- Keeps a free-running wheel and its pin in the base of a toy robot, and closes the opening above the wheel against lint.
- Datum: the middle of the pin, which lies along x; z up.
- Wheel: 20 mm across, 7 mm wide. Pin: 2 mm across, 14 mm long, lying in half-round saddles that are open upward.
- The base's slot round the wheel is 9.2 mm along x and 23 mm along y. Its kerb ends at z = 0.
- Two posts, 5.5 mm across, stand at x = ±9.95 and end at z = 4.0. They take 2.6 x 8 mm thread-forming screws from above.
- Load: the floor pushes the wheel up. With a 110 N palm on the toy's rear that is 58 N per wheel.
- Fitted from above, inside the body.
- 400,000 a year, two in each toy.

The saddles are open upward, so this hood, not the base, takes the wheel's load. ABS, moulded, is stiff enough for that.

- A round-topped room, 9.2 x 23 mm at its foot and 11.5 mm high, leaves 1.5 mm over the wheel. Its walls are about 1.3 mm thick.
- A half-round seat of 2.1 mm closes over the pin. On each side about 2.4 mm of it bears: 58 N / (2 × 2.4 × 2 mm) = 6 MPa.
- Sockets of 5.7 mm slip over the two posts and centre the hood, so it needs no other location. A 1.6 mm web rests on each post under the screw's head.
- The parting face is at the pin's axis. Room, sockets and seat all open that way, and the core shuts off through the screw holes, so the mould needs no slides.

The part in FreeCAD (millimetres):

```python
"""Idler hood. Here z = 0 is the floor that the wheel stands on; the middle of the pin, the brief's datum, is at (0, 0, 10)."""

import math
import FreeCAD as App
import Part
from FreeCAD import Vector

WALL = 1.6
DRAFT = 1.0
FINE_DRAFT = 0.6  # ribs, posts and bores
PLAY = 0.2  # running clearance in moulded parts
CLEAR_D = 2.9
BOSS_D = 5.5
CLOTH_T = 2
PLATE_T = WALL
PLATE_Z = CLOTH_T + PLATE_T
PLATE_RISE = 2
BASE_Z = PLATE_Z + PLATE_RISE
FLOOR_T = 1.4
FLOOR_Z = BASE_Z + FLOOR_T
PEDESTAL_D = 8.8
IDLER_D = 20
IDLER_W = 7
IDLER_PIN_L = 14
IDLER_Z = IDLER_D / 2
IDLER_SEAT_D = 2.1
SADDLE_GAP = IDLER_W + 0.6
IDLER_SLOT = (SADDLE_GAP + 1.6, IDLER_D + 3)
HOOD_POST_X, HOOD_POST_Z = (IDLER_PIN_L + BOSS_D) / 2 + PLAY, FLOOR_Z + 7  # the hood's posts are also the pin's end stops


def lean(height, draft=DRAFT):
    return abs(height) * math.tan(math.radians(draft))


HOOD_SCREWS = [(-HOOD_POST_X, 0), (HOOD_POST_X, 0)]


def peg(d, root, tip, at, draft):
    """Upright cored holes, d across at the height tip and drafted wider toward the height root."""
    wide = d / 2 + lean(tip - root, draft)
    if not draft:
        return [Part.makeCylinder(d / 2, tip - root, Vector(x, y, root)) for x, y in at]
    return [Part.makeCone(wide, d / 2, tip - root, Vector(x, y, root)) for x, y in at]


def block(length, width, root, tip, draft=FINE_DRAFT):
    """Upright block along x, length x width at the height root, its long sides drafted narrower toward the height tip."""
    x, y = length / 2, width / 2
    top = y - lean(tip - root, draft)
    profile = Part.makePolygon([
        Vector(-x, -y, root),
        Vector(-x, y, root),
        Vector(-x, top, tip),
        Vector(-x, -top, tip),
        Vector(-x, -y, root),
    ])
    return Part.Face(profile).extrude(Vector(length, 0, 0))


def cross_hole(d, x0, x1, y, z):
    """A bearing seat that lies along x."""
    return Part.makeCylinder(d / 2, x1 - x0, Vector(x1, y, z), Vector(-1, 0, 0))


def hood_form(grow=0.0):
    """The round-topped room over an idler; grown by a wall, the hood round it."""
    width, length = (size + 2 * grow for size in IDLER_SLOT)
    top = IDLER_Z + length / 2
    form = block(2 * width, length, IDLER_Z, top, DRAFT)
    shoulders = [
        e for e in form.Edges
        if abs(e.CenterOfMass.z - top) < 1e-4 and abs(e.CenterOfMass.y) > 1
    ]
    form = form.makeFillet(length / 2 - 2, shoulders)
    sides = block(length + 2, width, IDLER_Z, IDLER_Z + length)
    return form.common(sides.rotated(Vector(0, 0, 0), Vector(0, 0, 1), 90))


def make_idler_hood():
    """Screwed on from inside the body, it shuts the idler's pin into the base's saddles."""
    width, top = PEDESTAL_D - 0.2, HOOD_POST_Z + WALL
    height = top - IDLER_Z
    posts = [block(2 * HOOD_POST_X, width, IDLER_Z, top, DRAFT)]
    for x, turn in ((-HOOD_POST_X, 90), (HOOD_POST_X, -90)):
        base = Vector(x, 0, IDLER_Z)
        end = Part.makeCone(width / 2, width / 2 - lean(height), height, base, Vector(0, 0, 1), 180)
        posts.append(end.rotated(base, Vector(0, 0, 1), turn))
    post = posts[0].multiFuse(posts[1:]).removeSplitter()

    hood = hood_form(1.3).fuse(post).removeSplitter()
    hood = hood.cut(hood_form())
    for hole in peg(BOSS_D + PLAY, IDLER_Z, HOOD_POST_Z, HOOD_SCREWS, draft=2):
        hood = hood.cut(hole)
    for hole in peg(CLEAR_D, HOOD_POST_Z, HOOD_POST_Z + WALL, HOOD_SCREWS, draft=0):
        hood = hood.cut(hole)
    hood = hood.cut(cross_hole(IDLER_SEAT_D, -HOOD_POST_X, HOOD_POST_X, 0, IDLER_Z))
    return hood.removeSplitter()


result = make_idler_hood()
Part.show(result)
```
